Design the large gear that drives the hollow reducer under a robot's column. A motor pinion of 22 teeth, module 2.5, pressure angle 20°, runs 160 mm from the axis and gives up to 87.5 N m.

Heights are from the reducer's input flange. That flange has a centring rim 119.96 mm across and 3 mm high, and eight M8 threads on a 178 mm circle. The pinion's teeth reach from 1 to 28 mm. The housing's ceiling is at 29 mm; there a 120 x 150 x 16 ball bearing begins, which your gear carries and which supports the input. A fixed cable tube, 100 mm outside, stands in the middle.

The bearing is pressed on at the bench, before the gear is screwed down. The gear runs in oil at up to about 800 rpm, from -30 °C. We can't grind hardened flanks, so the mesh needs about 0.25 mm of play; the pinion provides half. 200 a year.

A centre distance of 160 mm at module 2.5 needs 128 teeth in all, so this gear has 106. The motor's peak becomes 87.5 x 106 / 22 = 422 N m, or 3.2 kN at the teeth. Over the 24 mm where the teeth meet, that bends them with about 117 MPa, light work for case-hardened 16MnCr5. The hard case is there for wear.

The teeth are hobbed before hardening and not touched after, so I thin each by 0.125 mm, the gear's half of the play. Only the bearing journal and the pilot are ground.

The hub is part of the gear. Its 108 mm bore clears the cable tube by 4 mm a side, and a shoulder 127 mm across holds the bearing at 29 mm. Since the bearing is already on when the screws go in, they must be reachable past its 150 mm ring: on the 178 mm circle a head clears it by 7.5 mm. The heads lie 1 mm below the face in counterbores, with 33 mm left to the tooth roots.

The part in CadQuery (millimetres):

```python
"""A1 centre gear."""

import math
import cadquery as cq

CLEAR = {3: 3.4, 4: 4.5, 5: 5.5, 6: 6.6, 8: 9, 10: 11, 12: 13.5, 16: 17.5, 24: 26}
HEADS = {3: (5.5, 2.5), 4: (7, 3), 5: (8.5, 4), 6: (10, 5), 8: (13, 6), 10: (16, 8), 12: (18, 10), 16: (24, 14)}  # ISO 4762: head, key
JOURNAL = 0.005


def polar(radius, angle):
    return cq.Vector(radius * math.cos(math.radians(angle)), radius * math.sin(math.radians(angle)), 0)


module, wheel, wide = 2.5, 106, 25
screws, bore_r, bearing = (89, 8), 54, ("61824", 120, 150, 16)
GEAR_GAP = 4
BACKLASH = 0.05
GEAR_PILOT = 3


def gear_outline(module, teeth):
    """Involute teeth of 20 degrees, one of them on +x."""
    pitch_r = module * teeth / 2
    base_r, tip_r, root_r = pitch_r * math.cos(math.radians(20)), pitch_r + module, pitch_r - 1.25 * module

    def involute(r):
        a = math.acos(min(base_r / r, 1))
        return math.tan(a) - a

    def half(r):
        return math.degrees((math.pi / 2 - BACKLASH) * module / (2 * pitch_r) + involute(pitch_r) - involute(r))

    foot_r = max(base_r, root_r + 0.3 * module)
    radii = (foot_r, (foot_r + tip_r) / 2, tip_r)
    root = half(foot_r) + math.degrees(0.22 * module / root_r)
    edges = []
    for k in range(teeth):
        middle = k * 360 / teeth
        rise, fall = ([polar(r, middle + side * half(r)) for r in radii] for side in (-1, 1))
        edges += [
            cq.Edge.makeLine(polar(root_r, middle - root), rise[0]),
            cq.Edge.makeThreePointArc(*rise),
            cq.Edge.makeLine(rise[2], fall[2]),
            cq.Edge.makeThreePointArc(*fall[::-1]),
            cq.Edge.makeLine(fall[0], polar(root_r, middle + root)),
            cq.Edge.makeLine(polar(root_r, middle + root), polar(root_r, middle + 360 / teeth - root)),
        ]
    return cq.Wire.assembleEdges(edges)


journal, pilot = bearing[1] / 2 + JOURNAL, bore_r + 6
top = wide + GEAR_GAP + bearing[3] - 1
thread = screws[1]

# z = 0 lies on the reducer's input sleeve; the hub carries the bearing.
hub = (
    cq.Workplane("XY")
    .circle(journal)
    .extrude(top)
    .faces(">Z")
    .edges()
    .chamfer(0.6)
)
shoulder = cq.Workplane("XY").circle(journal + 3.5 - JOURNAL).extrude(wide + GEAR_GAP)
bore = cq.Workplane("XY").circle(bore_r).extrude(top + 1)
recess = cq.Workplane("XY").circle(pilot).extrude(GEAR_PILOT + 0.5)

gear = (
    cq.Workplane("XY")
    .add(gear_outline(module, wheel))
    .toPending()
    .extrude(wide)
    .union(shoulder)
    .union(hub)
    .cut(bore)
    .cut(recess)
)

# screws
gear = (
    gear.copyWorkplane(cq.Workplane("XY", origin=(0, 0, wide)))
    .polarArray(screws[0], 0, 360, 8)
    .cboreHole(CLEAR[thread], HEADS[thread][0] + 1, thread + 1)
)

result = gear
```
